Where a robot's cable harness reaches its rotating base joint, it must be gripped on both sides, so that the twist of ±175° stays in the free length and never reaches a plug. This part sits between the cables and a steel clamp, twice in each robot, so 600 a year.

- The clamp is a hat-shaped strip: 32 mm wide and 13 mm high inside, 13 mm along the cables, with an 8 mm square window in its roof. It is screwed down onto a flat face.
- Cables, in two layers: power leads of 4, 4, 4, 5 and 5.5 mm, each beside an encoder lead of 4 mm, and two earth wires of 3 mm at the edge. One of the earth wires ends before the clamp above the joint, so only the other passes there.
- The harness comes ready-made with its plugs on, so the part has to go round it from the side.
- It must not creep along the cables or out of the clamp.
- Some grease on the cables.

To grip a dozen soft cables without crushing any, the part has to be rubber and fit each one. Nitrile stands the grease. The shape is the same all through, so it is cut from 8 mm sheet.

The block is 31.9 mm wide and 15 mm high for a clamp of 13 mm, so the screws squeeze it by 2 mm and it closes on the cables. The opening has a rounded bay for each pair of leads, 0.4 mm wider than the lead, and one for the earth wires. The bays join into one hole, so the harness lies in it as two flat layers, with at least 2 mm of rubber round it.

Above the joint the cushion alone would not grip the earth wire. The bay for two wires is 6.4 mm high and the squeeze closes it to 4.4 mm at best, so a single wire of 3 mm would have 1.4 mm of play. There a 30 mm piece of 3 mm nitrile cord fills the second wire's place, taped to the wire at both ends, outside the clamp. Wire and cord together are 6 mm high, so the bay closes on them as it does on the two wires below the joint.

A slit of 0.6 mm runs from the hole to one side, and the cushion opens there to go round a finished harness. On top a tab 8 mm wide stands up 1 mm. It drops into the clamp's window and keeps the cushion from creeping out.

The part in build123d (millimetres):

```python
"""Base cushion."""

from functools import cache
from typing import NamedTuple
from build123d import *

class Motor(NamedTuple):
    """AC servo with brake and absolute encoder; the flange face is at z = 0 and the shaft points to +z."""
    watts: int
    frame: float
    length: float
    flange: float
    pilot: float
    pcd: float
    screw: int
    screws: int
    shaft: float
    shaft_length: float
    key: float
    belt_line: float
    lead: float
    grams: int
    rated: float
    peak: float


M750 = Motor(750, 80, 141, 8, 70, 90, 5, 4, 19, 30, 6, 20.5, 5.5, 2800, 2.39, 7.16)
M400 = Motor(400, 60, 120, 7.5, 50, 70, 4, 4, 14, 30, 5, 21.5, 5, 1500, 1.27, 3.82)
M100 = Motor(100, 40, 95, 5, 30, 46, 4, 2, 8, 19, 0, 14, 4, 640, 0.32, 0.95)
EARTH_LEAD = 3
CLAMP_SPAN = 32
CLAMP_HEIGHT = 13
CLAMP_BEND = 1.5
LAYER, COLUMN, EARTH_BESIDE = 2.4, {"J4": -6.3, "J5": -2.1, "J6": 2.1, "J3": 6.8, "J2": 12.3}, 3.5
LEADS = {"J2": M750.lead, "J3": M400.lead, **dict.fromkeys(("J4", "J5", "J6"), M100.lead)}
BUNDLES = {"base": ("J4", "J5", "J6", "J3", "J2"), "bay": ("J4", "J5", "J6", "J3"), "elbow": ("J4", "J5", "J6"), "forearm": ("J5", "J6")}
CUSHION_THICK, CUSHION_SQUEEZE, CUSHION_SLIT, CUSHION_SEAT = 8, 2, 0.6, 34
CLAMP_WINDOW = CUSHION_THICK  # takes the square tab that keys a cushion into its clamp
NEAR = Plane.XY


def machine(work):
    """Cuts the features of each set-up, (name, plane, features), from the part being built."""
    for _, plane, features in work:
        for feature in features:
            add([plane.location * solid for solid in feature.solids()], mode=Mode.SUBTRACT)


def earth_column(name):
    """The forearm's single wire nestles between the two layers."""
    return COLUMN[BUNDLES[name][0]] - (EARTH_LEAD if name == "forearm" else EARTH_BESIDE)


def bundle_middle(name):
    """The columns' distance to the middle of a cushion; the forearm's lies on the J4 axis."""
    last = BUNDLES[name][-1]
    return 0 if name == "forearm" else (earth_column(name) - EARTH_LEAD / 2 + COLUMN[last] + LEADS[last] / 2) / 2


def sheet_piece(blank, thick, holes=()):
    with BuildPart() as piece:
        extrude(blank, thick, dir=(0, 0, 1))
        machine([("holes", NEAR, holes)])
    return piece.part


def cushion_blank(name):
    """As cut: larger than its clamp or bore, so that it closes on the cables."""
    columns = [(COLUMN[axis] - bundle_middle(name), LEADS[axis]) for axis in BUNDLES[name]]
    with BuildSketch() as blank:
        if name == "forearm":
            Circle((CUSHION_SEAT + CUSHION_SQUEEZE) / 2)
        else:
            RectangleRounded(CLAMP_SPAN - 0.1, CLAMP_HEIGHT + CUSHION_SQUEEZE, CLAMP_BEND + 1)
            Rectangle(CLAMP_WINDOW, (CLAMP_HEIGHT + CUSHION_SQUEEZE) / 2 + 1, align=(Align.CENTER, Align.MIN))
        for x, d in columns:
            with Locations((x, 0)):
                SlotCenterToCenter(2 * LAYER, d + 0.4, rotation=90, mode=Mode.SUBTRACT)
        with Locations((earth_column(name) - bundle_middle(name), 0)):
            SlotCenterToCenter(EARTH_LEAD, EARTH_LEAD + 0.4, rotation=90, mode=Mode.SUBTRACT)
            Rectangle(EARTH_BESIDE, 2 * EARTH_LEAD, align=(Align.MIN, Align.CENTER), mode=Mode.SUBTRACT)
        with Locations((sum(end(x for x, _ in columns) for end in (min, max)) / 2, 0)):
            Rectangle(max(columns)[0] - min(columns)[0], 2 * LAYER + 2, mode=Mode.SUBTRACT)
        Rectangle(CUSHION_SEAT, CUSHION_SLIT, align=(Align.MIN, Align.CENTER), mode=Mode.SUBTRACT)
    return blank.sketch


@cache
def make_cushion(name):
    return sheet_piece(cushion_blank(name), CUSHION_THICK)


# Above the joint a piece of 3 mm nitrile cord takes the place of the second earth wire.
result = make_cushion('base')
```
